This piece is a small servo's backbone: motor, gear pins and output shaft locate on it. In mm from the body's centre and base: its band, z 6.6 to 13.4, is 40.8 by 20, between two shells 1.15 thick, sealed with 0.6 cord and clamped by 2 mm screws at (±17.8, ±7.4). The motor, 15.5 by 16 with a 5 mm nose, enters from below at (10.6, 0), face at z 19.4. A 10 by 2.5 bearing at (-11.1, 0) tops out at z 13.9 under 124 N. Below it a sensor seats at z 10.2: 5 mm bush, 1.6 mm screws at y ±6.3, ears up to z 7.5. Pins of 1.2, 1.2, 1.5 and 2.0 start at z 20.0, 20.0, 14.9 and 10.9, at (6.24, 3.90), (5.32, -3.10), (-0.98, -2.88) and (-2.26, 3.75), within 0.06; their gears start at z 21.9, 21.8, 18.6 and 14.2. Outdoors; 30,000 yearly.

The motor and the lower end of every gear's shaft belong in one piece, so I mould it in PA6-GF30 and let one mould half form all four pin holes, the bearing seat and the sensor's pilot. The 0.06 zone still needs core pins that can be adjusted.

A deck from z 12.5 to 13.9 separates gears from electronics. The motor stands in a tower with a roof 1.6 thick, which also holds the two small pins; they stop 0.6 above the motor's face. The pocket is 15.6 across at the top and opens downward with draft. Windows in the tower's sides and end give glue something to key into, and the mould halves shut on each other there, so they need no slides.

Each seam face has a groove 0.45 deep, which squeezes the 0.6 cord by 25%. Lips 0.8 thick, with 0.03 of play, locate both shells. The third pin's boss rises from the deck to z 18.55, so its hole is 3.65 deep.

The part in CadQuery (millimetres):

```python
"""Middle case."""

import math
import cadquery as cq

CASE_L, CASE_W, CASE_R = 40.8, 20.0, 0.9
LOW_SEAM = 6.6
HIGH_SEAM = 13.4
DRAFT, SEAM_BREAK, EDGE_R, LEAD_IN = 0.5, 0.1, 0.4, 0.3
OUTPUT = (-11.1, 0.0)
SHELL = 1.15
WALL = 1.0
CORNER_R, ROOT_R = 0.5, 0.3
LIP_PLAY, LIP_T, HIGH_LIP_Z, LOW_LIP_Z = 0.03, 0.8, 15.4, 4.95  # both lips are on the middle case; at the lead end the deck's edge locates the top case
INSIDE_L, INSIDE_W = CASE_L - 2 * SHELL, CASE_W - 2 * SHELL
LIP_L, LIP_W = INSIDE_L - 2 * LIP_PLAY, INSIDE_W - 2 * LIP_PLAY
BAY_L, BAY_W = LIP_L - 2 * LIP_T, LIP_W - 2 * LIP_T
GROOVE_W = 0.72
GROOVE_H = 0.45
GROOVE_R = 1.1
SCREW_X = 17.8
SCREW_Y = 7.4
SCREW_HOLE = 2.1
COLUMN_D = 3.8
SCREWS = [(sx * SCREW_X, sy * SCREW_Y) for sx in (-1, 1) for sy in (-1, 1)]
MOTOR = (10.6, 0.0)
MOTOR_D = 15.5
MOTOR_Z = 19.4
MOTOR_PLAY = 0.05
MOTOR_NOSE_D = 5.0
DECK_UNDER_Z, DECK_Z, TOWER_Z, TOWER_R, TOWER_END = 12.5, 13.9, 21.0, 8.7, 19.1
WINDOW_Z, SIDE_WINDOW, END_WINDOW = 16.0, 3.6, 6.0
GLUE_HOLE, GLUE_HOLE_D = (14.6, 4.0), 2.4
CORINGS, CORING_D = ((17.9, 4.9), (15.2, 7.5)), 1.0  # in the solid corners beside the motor
SHIFT = 0.35
PIN_PLAY = 0.02
END_FLOAT = 0.15
THRUST_PLAY = 0.05
MODULE, LAST_MODULE = 0.3, 0.4
MESHES = (  # module, pinion's teeth, wheel's teeth, shift
    (MODULE, 10, 29, SHIFT),  # motor to first gear
    (MODULE, 13, 34, SHIFT),  # first to second
    (MODULE, 10, 32, SHIFT),  # second to third
    (MODULE, 14, 31, SHIFT),  # third to fourth
    (LAST_MODULE, 10, 38, SHIFT),  # fourth to output
)
PINION_Z = ((21.2, 23.2), (21.9, 25.2), (21.8, 25.2), (18.6, 23.8), (14.2, 21.5))  # motor, first to fourth gear
PINS = (None, (1.2, 7, 20.0), (1.2, 7, 20.0), (1.5, 12, 14.9), (2.0, 16, 10.9))  # diameter, length, lower end; a push fit at both ends
FOURTH_ANGLE, THIRD_ANGLE, SECOND_ANGLE = 23, -79, -2  # the way to each pin from the shaft that it drives
CENTRES = [m * (pinion + wheel) / 2 for m, pinion, wheel, _ in MESHES]


def polar(start, length, angle):
    return (start[0] + length * math.cos(math.radians(angle)), start[1] + length * math.sin(math.radians(angle)))


def heading(a, b):
    return math.degrees(math.atan2(b[1] - a[1], b[0] - a[0]))


FOURTH = polar(OUTPUT, CENTRES[4], FOURTH_ANGLE)
THIRD = polar(FOURTH, CENTRES[3], THIRD_ANGLE)
SECOND = polar(THIRD, CENTRES[2], SECOND_ANGLE)
SPAN = math.dist(SECOND, MOTOR)
FIRST = polar(SECOND, CENTRES[1], heading(SECOND, MOTOR) + math.degrees(math.acos((CENTRES[1] ** 2 + SPAN**2 - CENTRES[0] ** 2) / (2 * CENTRES[1] * SPAN))))
SHAFTS = (MOTOR, FIRST, SECOND, THIRD, FOURTH, OUTPUT)
BEARING = (6, 10, 2.5)
RING_T = 0.5
BEARING_RELIEF = 0.2
LOWER_BEARING_Z = DECK_Z - BEARING[2]
POT_SEAT_Z = 10.2
POT_H = 3.5
POT_EAR_Y = 6.3
POT_EAR_T = 0.8
POT_BUSH_D = 5.0
POT_Z = POT_SEAT_Z - POT_H
POT_SCREW_D, POT_SCREW_L, POT_PILOT = 1.6, 4, 1.3
SLOPE = math.tan(math.radians(DRAFT))


def level(z):
    return cq.Workplane("XY", origin=(0, 0, z))


def drafted(outline, z0, z1):
    """Lofts an outline, given as a function of its inset, from z0 up to z1, narrowing on the way."""
    top = outline((z1 - z0) * SLOPE).moved(cq.Location((0, 0, z1 - z0)))
    return level(z0).placeSketch(outline(0), top).loft(ruled=True)


def rounds(places, d, z0, z1):
    """Plain round pads, or holes, between two heights."""
    return level(min(z0, z1)).pushPoints(places).circle(d / 2).extrude(abs(z1 - z0))


def cones(places, root_r, tip_r, root, tip):
    radii = (root_r, tip_r) if tip > root else (tip_r, root_r)
    cone = cq.Solid.makeCone(*radii, abs(tip - root))
    return level(min(root, tip)).pushPoints(places).eachpoint(lambda loc: cone.moved(loc), True)


def bosses(places, d, root, tip):
    """Drafted bosses, or cored holes, d across at the tip."""
    return cones(places, d / 2 + abs(tip - root) * SLOPE, d / 2, root, tip)


def lead_ins(places, d, z, way, size=LEAD_IN):
    """Chamfers the mouths of holes that run from z up (way 1) or down (way -1)."""
    return cones(places, d / 2 + size, d / 2, z, z + way * size)


def tip_d(module, teeth, shift):
    return module * (teeth + 2 + 2 * shift)


def wheel_d(gear):
    module, _, teeth, shift = MESHES[gear - 1]
    return tip_d(module, teeth, -shift)


def rounded_rect(length, width, r):
    return cq.Sketch().rect(length, width).vertices().fillet(r).reset()


def room_outline(length, width, post_d, corner_r=0, inset=0):
    """The inside of a case piece, between its corner columns."""
    post_d += 2 * inset
    room = (
        cq.Sketch()
        .rect(length - 2 * inset, width - 2 * inset)
        .push([(x + math.copysign(post_d / 2, x), y + math.copysign(post_d / 2, y)) for x, y in SCREWS])
        .rect(2 * post_d, 2 * post_d, mode="s")
        .reset()
        .vertices("not (<X or >X or <Y or >Y)")
        .fillet(post_d / 2)
        .reset()
    )
    if corner_r:
        room = room.vertices("<X or >X or <Y or >Y").fillet(corner_r - inset).reset()
    return room


def lip_outline():
    return room_outline(LIP_L, LIP_W, COLUMN_D + 2 * END_FLOAT, CORNER_R)


def tower_outline(inset):
    """Round the motor, and square towards the end of the case."""
    x, r = MOTOR[0], TOWER_R - inset
    return (
        cq.Sketch()
        .segment((x, -r), (x + r, -r))
        .segment((x + r, -r), (x + r, r))
        .segment((x + r, r), (x, r))
        .arc((x, r), (x - r, 0), (x, -r))
        .assemble()
    )


def lip(root, tip):
    """A spigot along both sides and the motor's end, between the screw columns."""
    bottom, height = min(root, tip), abs(tip - root)
    inside = level(bottom).center((BAY_L - CASE_L) / 4, 0).rect((BAY_L + CASE_L) / 2, BAY_W).extrude(height)
    return (
        level(bottom)
        .placeSketch(lip_outline())
        .extrude(height)
        .faces(">Z" if tip > root else "<Z")
        .edges()
        .chamfer(LEAD_IN)
        .cut(inside)
    )


def gasket_groove(seam, way):
    bottom = min(seam, seam + way * GROOVE_H)
    core = level(bottom).placeSketch(rounded_rect(LIP_L, LIP_W, GROOVE_R)).extrude(GROOVE_H)
    return (
        level(bottom)
        .placeSketch(rounded_rect(LIP_L + 2 * GROOVE_W, LIP_W + 2 * GROOVE_W, GROOVE_R + GROOVE_W))
        .extrude(GROOVE_H)
        .cut(core)
    )


pocket_d, (_, seat_d, _) = MOTOR_D + 2 * MOTOR_PLAY, BEARING
pot_screws = [(OUTPUT[0], side * POT_EAR_Y) for side in (-1, 1)]

# The band that shows
case = (
    level(LOW_SEAM)
    .placeSketch(rounded_rect(CASE_L, CASE_W, CASE_R))
    .extrude(HIGH_SEAM - LOW_SEAM, taper=DRAFT)
    .faces("<Z or >Z")
    .edges()
    .chamfer(SEAM_BREAK)
)

# Gasket grooves, upper lip, gear deck and motor tower
case = case.cut(gasket_groove(HIGH_SEAM, -1)).cut(gasket_groove(LOW_SEAM, 1))
case = case.union(level(HIGH_SEAM).placeSketch(lip_outline()).extrude(DECK_Z - HIGH_SEAM))
case = case.union(lip(DECK_Z, HIGH_LIP_Z))
tower_room = (
    drafted(lambda inset: room_outline(2 * TOWER_END, CASE_W, COLUMN_D + 2 * END_FLOAT, inset=inset), DECK_Z, TOWER_Z)
    .cut(bosses([FOURTH], wheel_d(4) + 2 * END_FLOAT, TOWER_Z, DECK_Z))
    .faces(">Z")
    .edges()
    .chamfer(LEAD_IN)
)
tower = drafted(tower_outline, DECK_Z, TOWER_Z).faces(">Z").edges().chamfer(LEAD_IN).intersect(tower_room)
case = case.union(tower)

# Pin bosses
for gear in (1, 2):
    case = case.union(rounds([SHAFTS[gear]], 2 * PINS[gear][0], TOWER_Z, PINION_Z[gear][0] - THRUST_PLAY))
case = case.union(bosses([THIRD], PINS[3][0] + 2 * WALL, DECK_Z, PINION_Z[3][0] - THRUST_PLAY))
case = case.union(rounds([FOURTH], 1.6 * PINS[4][0], DECK_Z, PINION_Z[4][0] - THRUST_PLAY))

# Electronics bay, motor pocket and lower lip
beside_motor = (
    level(LOW_SEAM)
    .rect(CASE_L, CASE_W)
    .extrude(DECK_UNDER_Z - LOW_SEAM)
    .cut(bosses([MOTOR], 2 * (TOWER_R + END_FLOAT), DECK_UNDER_Z, LOW_SEAM))
    .faces(">Z")
    .edges("%CIRCLE")
    .fillet(ROOT_R)
    .cut(level(LOW_SEAM).center(MOTOR[0] + CASE_L / 2, 0).rect(CASE_L, 2 * CASE_W).extrude(DECK_UNDER_Z - LOW_SEAM))
)
bay = (
    drafted(lambda inset: room_outline(BAY_L, BAY_W, COLUMN_D, CORNER_R, inset), LOW_SEAM, DECK_UNDER_Z)
    .faces(">Z")
    .edges()
    .fillet(ROOT_R)
    .intersect(beside_motor)
)
case = case.cut(bay)
case = case.union(lip(LOW_SEAM, LOW_LIP_Z))
case = case.cut(bosses([MOTOR], pocket_d, LOW_LIP_Z, MOTOR_Z))
case = case.cut(lead_ins([MOTOR], pocket_d, LOW_SEAM, 1).intersect(cq.Workplane("XY").box(BAY_L, BAY_W, 2 * HIGH_SEAM)))
case = case.cut(rounds([MOTOR], MOTOR_NOSE_D + PIN_PLAY, MOTOR_Z, TOWER_Z))
case = case.cut(lead_ins([MOTOR], MOTOR_NOSE_D + PIN_PLAY, MOTOR_Z, 1))
case = case.cut(bosses([(x, side * y) for x, y in CORINGS for side in (-1, 1)], CORING_D, LOW_SEAM, DECK_UNDER_Z))
case = case.cut(rounds([GLUE_HOLE], GLUE_HOLE_D, MOTOR_Z, TOWER_Z))
windows = (
    level(WINDOW_Z)
    .center(*MOTOR)
    .rect(SIDE_WINDOW, CASE_W)
    .extrude(TOWER_Z - WINDOW_Z)
    .union(level(WINDOW_Z).center(MOTOR[0] + CASE_W / 4, MOTOR[1]).rect(CASE_W / 2, END_WINDOW).extrude(TOWER_Z - WINDOW_Z))
    .cut(rounds([MOTOR], pocket_d - 2 * EDGE_R, WINDOW_Z, TOWER_Z))
)
case = case.cut(windows)

# Seat of the lower bearing, and under it the potentiometer's pilot and screw bosses; boss of the fourth pin
case = case.union(bosses([OUTPUT], seat_d + 2 * SHELL, DECK_UNDER_Z, POT_SEAT_Z))
case = case.union(bosses(pot_screws, 2 * POT_SCREW_D, DECK_UNDER_Z, POT_Z + POT_EAR_T))
tie_h = DECK_UNDER_Z - POT_Z - POT_EAR_T
for side in (-1, 1):
    tie = (
        level(POT_Z + POT_EAR_T)
        .center(OUTPUT[0], side * BAY_W / 2)
        .rect(1.5 * POT_SCREW_D, 2 * WALL)
        .workplane(offset=tie_h)
        .rect(1.5 * POT_SCREW_D + 2 * tie_h * SLOPE, 2 * WALL + 2 * tie_h * SLOPE)
        .loft(ruled=True)
    )
    case = case.union(tie)
case = case.cut(rounds(pot_screws, POT_PILOT, POT_Z, POT_Z + POT_SCREW_L + 0.5))
case = case.cut(rounds([OUTPUT], seat_d, LOWER_BEARING_Z, DECK_Z))
case = case.cut(lead_ins([OUTPUT], seat_d, DECK_Z, -1))
case = case.cut(rounds([OUTPUT], seat_d - 2 * RING_T, LOWER_BEARING_Z - BEARING_RELIEF, DECK_Z))
case = case.cut(rounds([OUTPUT], POT_BUSH_D, POT_SEAT_Z, DECK_Z))
case = case.cut(lead_ins([OUTPUT], POT_BUSH_D, POT_SEAT_Z, 1))
case = case.union(bosses([FOURTH], PINS[4][0] + 2 * WALL, DECK_UNDER_Z, PINS[4][2] - WALL))

# Pin holes and screw holes
for gear in (1, 2, 3, 4):
    d, _, foot = PINS[gear]
    mouth = PINION_Z[gear][0] - THRUST_PLAY
    case = case.cut(rounds([SHAFTS[gear]], d, foot, mouth))
    case = case.cut(lead_ins([SHAFTS[gear]], d, mouth, -1))
case = case.cut(bosses(SCREWS, SCREW_HOLE, LOW_SEAM, HIGH_SEAM))

result = case
```
